A 4 kW pump motor needs a housing that holds its stator, sheds about 700 W and carries the terminals. Positions run from the pump-end joint, heights from the shaft's axis.

- 0 and 181: end shields, spigots Ø149.01 and Ø149.06, 5 long. Four M6 bolts on Ø170 at 45°, outside the housing, clamp it with up to 8 kN each.
- 41 to 161: stator, Ø148.13 to Ø148.25. Leads rise at 20.5.
- Centred at 49, height 97: an 85 mm square lid, four M4 screws 71 apart. Under it, M4 screws for the terminal board at 47 and 65, height 86, and for earth.
- Height 82, right side seen from the pump: two M20x1.5 glands, 33 apart.
- Height -89: a foot, M5 screws at 123.5 and 160.5.

Air blows forward from a Ø194 cowl at 180. The rotor's air gap is 0.45 mm. Splash-proof to IP44. 6,000 a year.

Die casting in A380 forms barrel, fins and terminal box in one piece that conducts heat well, and 6,000 a year pays for the die.

The fins stand in four banks, nine to a bank. Within a bank they are parallel, so each bank draws straight out of the die. Tips at Ø187 lie in the cowl's air stream, and the corners between banks leave the clamping bolts their way.

The wall round the stator is 4.5 mm, and 3.2 mm under the box. The largest stator stretches it by 0.25 / 148 × 71,000 = 120 MPa on average. The thin part takes more, toward the 160 MPa yield, and must be tested.

A shoulder stops the stator at 41. The first 16 mm behind it are relieved to Ø149, where the boring bar runs out. The stator's seat and both spigot seats are H7 and in line within 0.02 mm, for the air gap's sake.

An 18 × 48 mm window lets the leads up into the box.

CAD program (CadQuery, mm):

```python
"""Motor frame. x runs along the shaft toward the fan, and the pump-end joint, the brief's 0, lies at x = 124; z is the height above the shaft's axis."""

import math
import cadquery as cq

AXIS_H = 132
DIE_POCKET_DRAFT = 3
COLLAR_R = 81
CORE_X = 165
CORE_L = 120
STATOR_D = 148
FRAME_X, FRAME_END_X, FRAME_R, COLLAR_L = 124, 305, 78.5, 7
FRAME_SPIGOT_D, FRAME_SPIGOT_L, STATOR_RELIEF_L, FRAME_WAIST_X, FRAME_WAIST_R = 149, 5, 16, 205, 72.4
FIN_X, FIN_END_X, FIN_TIP_R, FIN_TIP_T, FIN_DRAFT, FIN_ROOT_R = 131, 298.5, 93.5, 2, 2, 1
SIDE_FIN_PITCH, TOP_FIN_PITCH, FINS_A_SIDE = 13.6, 13, 9
FIN_PADS_X, POST_GAP = (189, 244), 6
LEG_H = 39
STRAP_X, STRAP_L, STRAP_T, STRAP_SCREW_PITCH = 266, 50, 4, 37
BOX_X, BOX_W, BOX_H, BOX_CORNER, BOX_WALL = 173, 85, 97, 3.5, 4
BOX_FLOOR_R, BOX_FILLET = 77.2, 2
LID_SCREW_PITCH = 71
LID_WELL_D, LID_WELL_DEPTH, LID_WELL_DRAFT = 6.5, 18.5, 2.3  # core out the corner bosses above their threads
GLAND_H = 82
GLAND_PITCH = 33
GLAND_THREAD = 20
GLAND_SEAT_D = 25.5
GLAND_DEPTH = 10
GLAND_PAD_L, GLAND_PAD_H, GLAND_PAD_T = 63, 96, 1
GLAND_SEAT_Y = 0.3 - GLAND_PAD_T - BOX_W / 2
BOARD_X = 180
BOARD_H = 86
STUD_PITCH = 18
LEAD_WINDOW_X, EARTH_AT = 144.5, (192, 29, 82)
PITCH = {4: 0.7, 5: 0.8, 6: 1, 10: 1.5, 16: 2}
FOOT_SCREW = (5, 12)
LID_SCREW = (4, 30)
BOARD_SCREW = (4, 10)
FOOT_TAP = (FOOT_SCREW[0], 10.5, 12)
LID_TAP, BOARD_TAP = (LID_SCREW[0], 9, 10.5), (BOARD_SCREW[0], 8, 9.5)


def outline(points):
    """A closed wire through (u, v) corners; a third number rounds that corner. It may be a half section (x, radius)."""
    wire = cq.Wire.makePolygon([cq.Vector(p[0], p[1], 0) for p in points], close=True)
    for u, v, radius in [p for p in points if len(p) == 3]:
        corner = min(wire.Vertices(), key=lambda vertex: math.hypot(vertex.X - u, vertex.Y - v))
        wire = wire.fillet2D(radius, [corner])
    return wire


def coaxial(points):
    """A body round the shaft, from its half section (x, radius)."""
    return cq.Workplane("XY").add(outline(points)).toPending().revolve(360, (0, 0, 0), (1, 0, 0))


def bored(points):
    """All that lies between an outline (x, radius) and the axis."""
    return coaxial([(points[0][0], 0), *points, (points[-1][0], 0)])


def slope(angle):
    return math.tan(math.radians(angle))


def drafted_block(length, width, corner, depth, draft):
    """A block with rounded corners from z = 0 downward, wider below by its draft."""
    more = depth * slope(draft)
    top = cq.Sketch().rect(length, width).vertices().fillet(corner)
    bottom = cq.Sketch().rect(length + 2 * more, width + 2 * more).vertices().fillet(corner + more)
    return cq.Workplane("XY").placeSketch(top, bottom.moved(cq.Location((0, 0, -depth)))).loft()


def drafted_pin(at, r, depth, draft):
    """A round pin from a point downward, wider below by its draft."""
    x, y, z = at
    return cq.Solid.makeCone(r + depth * slope(draft), r, depth, cq.Vector(x, y, z - depth))


def tapped(d, depth, drilled):
    """The room of a tapped hole from z = 0 downward: thread at its major diameter, then the drill and its point."""
    r = (d - PITCH[d]) / 2
    return (
        cq.Workplane("XZ")
        .polyline([(0, 0), (d / 2, 0), (d / 2, -depth), (r, -depth), (r, -drilled), (0, -drilled - 0.6 * r)])
        .close()
        .revolve(360, (0, 0, 0), (0, 1, 0))
    )


LID_SPOTS = [(BOX_X + i * LID_SCREW_PITCH / 2, j * LID_SCREW_PITCH / 2) for i in (-1, 1) for j in (-1, 1)]
BOARD_SCREWS_X = [BOARD_X + i * STUD_PITCH / 2 for i in (-1, 1)]
GLANDS_X = [BOX_X + i * GLAND_PITCH / 2 for i in (-1, 1)]
STRAP_SCREWS_X = [STRAP_X + i * STRAP_SCREW_PITCH / 2 for i in (-1, 1)]
BOX_FLOOR_SCREWS = [*[(x, 0, BOARD_H) for x in BOARD_SCREWS_X], EARTH_AT]
FOOT_SEAT = LEG_H + STRAP_T - AXIS_H


def blended(body, feature):
    """The body with a feature added, and a fillet along the edges where they meet, taken front to back."""
    skins = [cq.Compound.makeCompound(part.faces().vals()) for part in (body, feature)]
    joined = body.union(feature)
    junction = []
    for edge in joined.edges().vals():
        middle = cq.Vertex.makeVertex(*edge.positionAt(0.5).toTuple())
        if all(skin.distance(middle) < 0.01 for skin in skins):
            junction.append(edge)
    junction.sort(key=lambda edge: [round(v, 2) for v in edge.positionAt(0.5).toTuple()])
    return joined.newObject(junction).fillet(FIN_ROOT_R)


def fin_ends(offset):
    """Root and tip of the fin that stands so far beside the axis."""
    return math.sqrt(FRAME_R ** 2 - offset ** 2), math.sqrt(FIN_TIP_R ** 2 - offset ** 2)


def finned_section(banks):
    """The barrel's section with banks of parallel, tapered fins, each given by its angle from +y and its pitch."""
    fins = []
    for angle, pitch in banks:
        for offset in [(k - FINS_A_SIDE // 2) * pitch for k in range(FINS_A_SIDE)]:
            root, tip = fin_ends(offset)
            half = FIN_TIP_T / 2 + (tip - root + 3) * slope(FIN_DRAFT)
            fin = outline([(root - 3, offset - half), (tip, offset - FIN_TIP_T / 2, 0.8), (tip, offset + FIN_TIP_T / 2, 0.8), (root - 3, offset + half)])
            fins.append(cq.Face.makeFromWires(fin.moved(cq.Location((0, 0, 0), (0, 0, 1), angle))))
    barrel = cq.Face.makeFromWires(cq.Wire.makeCircle(FRAME_R, cq.Vector(0, 0, 0), cq.Vector(0, 0, 1)))
    section = barrel.fuse(*fins).clean().Faces()[0]
    roots = [v for v in section.Vertices() if abs(math.hypot(v.X, v.Y) - FRAME_R) < 0.01]
    return cq.Sketch().face(section.fillet2D(FIN_ROOT_R, roots).outerWire())


def box_opening(height, wall, boss_r):
    """The inside of the terminal box at one height, with a screw boss in each corner."""
    a, b = BOX_W / 2 - wall, LID_SCREW_PITCH / 2 - boss_r
    room = outline([
        (a, -b), (a, b), (b, b, boss_r), (b, a),
        (-b, a), (-b, b, boss_r), (-a, b), (-a, -b),
        (-b, -b, boss_r), (-b, -a), (b, -a), (b, -b, boss_r),
    ])
    return room.moved(cq.Location((BOX_X, 0, height)))


def box_room():
    """The inside of the terminal box down to the barrel, round the bosses for the board and the earth screw"""
    deep = 32
    lean = deep * slope(FIN_DRAFT)
    openings = [box_opening(z, BOX_WALL + more, 4.5 + more) for z, more in ((BOX_H, 0), (BOX_H - deep, lean))]
    barrel = cq.Workplane("YZ", origin=(FRAME_X, 0, 0)).circle(BOX_FLOOR_R).extrude(FRAME_END_X - FRAME_X)
    room = cq.Workplane(obj=cq.Solid.makeLoft(openings, True)).cut(barrel)
    room = (
        room.faces()
        .filter(lambda face: abs(face.normalAt().z) < 0.5 and face.Area() > BOX_W * deep / 4)
        .edges()
        .filter(lambda edge: abs(edge.tangentAt(0.5).z) > 0.9)
        .fillet(BOX_FILLET)
    )
    for mouth in BOX_FLOOR_SCREWS:
        room = room.cut(cq.Workplane(obj=drafted_pin(mouth, 4.5, 14, DIE_POCKET_DRAFT)))
    floor = max(room.faces("%CYLINDER").vals(), key=lambda face: face.Area())
    return room.newObject([floor]).edges().fillet(FIN_ROOT_R)


def lead_window():
    """Lets the winding's leads up into the terminal box"""
    return drafted_block(18, 48, 5, 15, -DIE_POCKET_DRAFT).translate((LEAD_WINDOW_X, 0, FRAME_R + 1))


def frame_collar(face, end):
    """The collar at one face of the frame, and the barrel just under its skin as far as a station."""
    way, under = math.copysign(1, end - face), FRAME_R - 0.1
    return bored([(face, COLLAR_R), (face + way * COLLAR_L, COLLAR_R, 2), (face + way * (COLLAR_L + 3), under, 2), (end, under)])


def gland_pad():
    """The raised field on the box's side that carries both glands."""
    return (
        drafted_block(GLAND_PAD_L, BOX_WALL, 1.5 * GLAND_PAD_T, 34, 1)
        .translate((BOX_X, -BOX_W / 2 - GLAND_PAD_T + BOX_WALL / 2, GLAND_PAD_H))
        .faces(">Z")
        .edges()
        .fillet(0.8)
    )


def frame_outside():
    """The frame as the die's outer parts form it."""
    box_back, post_y = BOX_X + BOX_W / 2, FINS_A_SIDE // 2 * TOP_FIN_PITCH
    banks = [(0, SIDE_FIN_PITCH), (180, SIDE_FIN_PITCH), (270, TOP_FIN_PITCH), (90, TOP_FIN_PITCH)]
    top_fins = cq.Workplane("YZ", origin=(box_back - 2, 0, 0)).placeSketch(finned_section(banks)).extrude(FRAME_END_X - box_back)
    gap = cq.Workplane("XY").box(2 * POST_GAP, 2 * (FIN_TIP_R - post_y) + TOP_FIN_PITCH, 3 * FIN_TIP_R)
    for side in (-1, 1):
        top_fins = top_fins.cut(gap.translate((box_back, side * FIN_TIP_R, 0)))

    box = blended(
        frame_collar(FRAME_X, box_back + 3 * POST_GAP),
        drafted_block(BOX_W, BOX_W, BOX_CORNER, 34, 1).translate((BOX_X, 0, BOX_H)),
    )
    box = box.union(gland_pad())
    # A post at the head of each outer top fin
    post = drafted_block(4, TOP_FIN_PITCH + 1.5, 0.8, 22, FIN_DRAFT)
    post_at = post_y - (TOP_FIN_PITCH - 1.5) / 2
    left, right = [post.translate((box_back + POST_GAP, side * post_at, fin_ends(post_y)[1] + 0.3)) for side in (-1, 1)]
    box = blended(box, left.union(right))

    # Fins: level at the sides, upright below and behind the terminal box, with sloping, rounded ends
    frame = (
        cq.Workplane("YZ", origin=(FRAME_X, 0, 0))
        .placeSketch(finned_section(banks[:3]))
        .extrude(FRAME_END_X - FRAME_X)
        .union(top_fins)
        .intersect(coaxial([(FIN_X - 1, 0), (FIN_X - 1, FRAME_R - 1), (FIN_X + 1, FIN_TIP_R + 0.5, 2.5), (FIN_END_X, FIN_TIP_R + 0.5, 4), (FIN_END_X + 1, FRAME_R - 1), (FIN_END_X + 1, 0)]))
        .union(frame_collar(FRAME_END_X, FRAME_END_X - 2 * COLLAR_L))
    )
    # Two oval pads on the middle fin at each side
    more = 18 * slope(FIN_DRAFT)
    for x in FIN_PADS_X:
        pad = (
            cq.Workplane("XZ", origin=(x, -FIN_TIP_R - 0.3, 0))
            .slot2D(15.5, 6)
            .workplane(offset=-18)
            .slot2D(15.5 + 2 * more, 6 + 2 * more)
            .loft()
        )
        frame = frame.union(pad).union(pad.mirror("XZ"))
    # Terminal box
    frame = frame.union(box).cut(box_room())
    for x, y in LID_SPOTS:
        frame = frame.cut(cq.Workplane(obj=drafted_pin((x, y, BOX_H), LID_WELL_D / 2, LID_WELL_DEPTH, -LID_WELL_DRAFT)))
    # Seat and two bosses for the foot
    seat = (
        cq.Workplane("XZ")
        .polyline([(STRAP_X + side * (STRAP_L / 2 + 0.5 + drop / 6), FOOT_SEAT - drop) for side, drop in ((-1, 0), (1, 0), (1, 6), (-1, 6))])
        .close()
        .extrude(TOP_FIN_PITCH / 2, both=True)
    )
    frame = frame.cut(seat)
    for x in STRAP_SCREWS_X:
        boss = cq.Solid.makeCone(5, 5 + 14 * slope(FIN_DRAFT), 14, cq.Vector(x, 0, FOOT_SEAT))
        frame = frame.union(cq.Workplane(obj=boss))
    return frame


def frame_seats():
    """The bores (x, radius) from each end, all H7 and in line within 0.02: in front a spigot seat, behind a spigot seat and the stator's seat"""
    seat, spigot, step = STATOR_D / 2, FRAME_SPIGOT_D / 2, FRAME_SPIGOT_L + 1
    return ([(FRAME_X, spigot + 0.5), (FRAME_X + 0.5, spigot), (FRAME_X + step, spigot)],
            [(FRAME_END_X, spigot + 0.5), (FRAME_END_X - 0.5, spigot), (CORE_X + CORE_L + 3, spigot), (CORE_X + CORE_L, seat), (CORE_X + STATOR_RELIEF_L, seat)])


def frame_cast_bore(x):
    """The radius that the die's two cores leave; they taper to a waist, and the front one leaves the stator's shoulder."""
    return FRAME_WAIST_R + abs(x - FRAME_WAIST_X) * slope(1)


front, rear = frame_seats()
shoulder = [(x, frame_cast_bore(x)) for x in (front[-1][0], CORE_X)]
relief = [(x, FRAME_SPIGOT_D / 2) for x in (CORE_X, CORE_X + STATOR_RELIEF_L)]  # the boring bar runs out in it
frame = (
    frame_outside()
    .cut(bored([*front, *shoulder, *relief, *reversed(rear)]))
    .cut(lead_window())
    .copyWorkplane(cq.Workplane("XZ", origin=(0, GLAND_SEAT_Y - 1, 0)))
    .pushPoints([(x, GLAND_H) for x in GLANDS_X])
    .cboreHole(GLAND_THREAD, GLAND_SEAT_D, 1, GLAND_DEPTH + 1)
)
for x, y in LID_SPOTS:
    frame = frame.cut(tapped(*LID_TAP).translate((x, y, BOX_H - LID_WELL_DEPTH)))
for mouth in BOX_FLOOR_SCREWS:
    frame = frame.cut(tapped(*BOARD_TAP).translate(mouth))
for x in STRAP_SCREWS_X:
    frame = frame.cut(tapped(*FOOT_TAP).rotate((0, 0, 0), (1, 0, 0), 180).translate((x, 0, FOOT_SEAT)))

result = frame
```
